Drive a rubber track from a gearbox shaft on a slope mower: the shaft turns at 86 rpm, the track should run at 3.2 to 3.6 km/h, and it slips at 130 N m. The track has a 60 mm pitch, a 14 mm carcass with its cords in the middle, pockets 32 mm long, 24 wide and 11.5 deep, and 20 mm guide horns whose inner faces stand 15 mm either side of the track's middle. The 32 mm shaft has its shoulder 59 mm inboard of that middle and is 67 mm long from there, with a 10 x 8 x 63 key and an M10 end thread for a 42 mm washer. It runs in grit and stones, 600 a year.

Eleven teeth move 660 mm of track a turn, or 3.4 km/h; ten or twelve would miss the speed band. With the cords 7 mm up in the carcass, the rim's radius is 98 mm.

I sand-cast it in ductile iron, teeth included, as they run loosely in rubber pockets and need no machining. The mould parts through the middle of the teeth, with 3 degrees of draft. Teeth 10 mm high and 18 wide leave 1.5 mm below and 3 mm at each side. The 26 mm rim passes between the horns with 2 mm each side.

A 12 mm web with three kidney windows saves weight and lets mud out. The hub reaches 59 mm inboard to the shoulder, and its 68 mm bore covers the whole key. At 130 N m the key presses with 8.1 kN on about 3 x 53 mm, 51 MPa. A 43 mm recess takes the end washer. Only bore, keyway and hub ends are machined.

CAD program (CadQuery, mm):

```python
"""Sprocket."""

import math
import cadquery as cq


def tan(a): return math.tan(math.radians(a))


TEETH = 11
ROOT_R = 98
TOOTH_H = 10
TOOTH_W = 18
TOOTH_BASE = 24
TOOTH_TIP = 13
RIM_R, RIM_W, WEB_T, BOSS_R, DRAFT = 84, 26, 12, 32, 3
HUB_IN, HUB_OUT, HUB_RECESS = 59, 14, (43, 5)  # the hub's ends from the teeth's middle, and the seat of the end washer
SPROCKET_BORE_L = HUB_IN + HUB_OUT - HUB_RECESS[1]
KIDNEY_R, KIDNEY_W, KIDNEY_ARC = 57, 28, 58
DRIVE_SHAFT = 32
DRIVE_KEY = (10, 8, 63, 5)


def turned(*points):
    """A solid of revolution about z, from its half section as (diameter, z)."""
    return cq.Workplane("XZ").polyline([(d / 2, z) for d, z in points]).close().revolve(360, (0, 0, 0), (0, 1, 0))


def at_height(y):
    return cq.selectors.BoxSelector((-1, y - 0.01, -1), (2 * ROOT_R, y + 0.01, 1))


def sprocket_blank(stock=0):
    """The casting about z, parted on z = 0, with stock on the hub's ends; +z faces the gearbox."""
    lean = tan(DRAFT)
    short, long = [(BOSS_R - (end + stock - WEB_T / 2) * lean, end + stock) for end in (HUB_OUT, HUB_IN)]
    section = (
        cq.Sketch()
        .polygon([(0, 0), (ROOT_R, 0), (ROOT_R - RIM_W / 2 * lean, RIM_W / 2), (RIM_R + 2, RIM_W / 2), (RIM_R, WEB_T / 2), (BOSS_R, WEB_T / 2), short, (0, short[1]), (0, 0)])
        .vertices(at_height(WEB_T / 2)).fillet(4)
        .reset()
        .vertices(at_height(RIM_W / 2)).fillet(2)
        .reset()
    )
    blank = cq.Workplane("XZ").placeSketch(section).revolve(360, (0, 0, 0), (0, 1, 0))

    tooth = cq.Workplane("XY")
    for z, less in ((0, 0), (TOOTH_W / 2, TOOTH_W / 2 * lean)):
        base, tip = TOOTH_BASE / 2 + 2 - less, TOOTH_TIP / 2 - less
        tooth = (
            tooth.workplane(offset=z)
            .polyline([(ROOT_R - 4, -base), (ROOT_R + TOOTH_H - less, -tip), (ROOT_R + TOOTH_H - less, tip), (ROOT_R - 4, base)])
            .close()
        )
    tooth = tooth.loft(ruled=True)
    for k in range(TEETH):
        blank = blank.union(tooth.rotate((0, 0, 0), (0, 0, 1), 360 * k / TEETH))

    kidney = cq.Workplane("XY")
    c, s = math.cos(math.radians(KIDNEY_ARC / 2)), math.sin(math.radians(KIDNEY_ARC / 2))
    for z, more in ((0, 0), (WEB_T, WEB_T * lean)):
        half = KIDNEY_W / 2 + more
        inner, outer = KIDNEY_R - half, KIDNEY_R + half
        end_x, end_y = KIDNEY_R * c - half * s, KIDNEY_R * s + half * c
        kidney = (
            kidney.workplane(offset=z)
            .moveTo(outer * c, -outer * s)
            .threePointArc((outer, 0), (outer * c, outer * s))
            .threePointArc((end_x, end_y), (inner * c, inner * s))
            .threePointArc((inner, 0), (inner * c, -inner * s))
            .threePointArc((end_x, -end_y), (outer * c, -outer * s))
            .close()
        )
    kidney = kidney.loft(ruled=True)
    for k in range(3):
        blank = blank.cut(kidney.rotate((0, 0, 0), (0, 0, 1), 120 * k))

    blank = blank.mirror("XY", union=True)
    return blank.union(turned((0, short[1]), (2 * short[0], short[1]), (2 * long[0], long[1]), (0, long[1])))


KEYWAY_TO = DRIVE_SHAFT / 2 + 3.3

seat = HUB_IN - SPROCKET_BORE_L
result = (
    sprocket_blank()
    .cut(turned((0, -HUB_OUT), (HUB_RECESS[0], -HUB_OUT), (HUB_RECESS[0], seat), (DRIVE_SHAFT, seat), (DRIVE_SHAFT, HUB_IN - 0.8), (DRIVE_SHAFT + 1.6, HUB_IN), (0, HUB_IN)))
    .cut(cq.Workplane("XY").box(KEYWAY_TO, DRIVE_KEY[0], 2 * HUB_IN, centered=(False, True, True)))
)
```
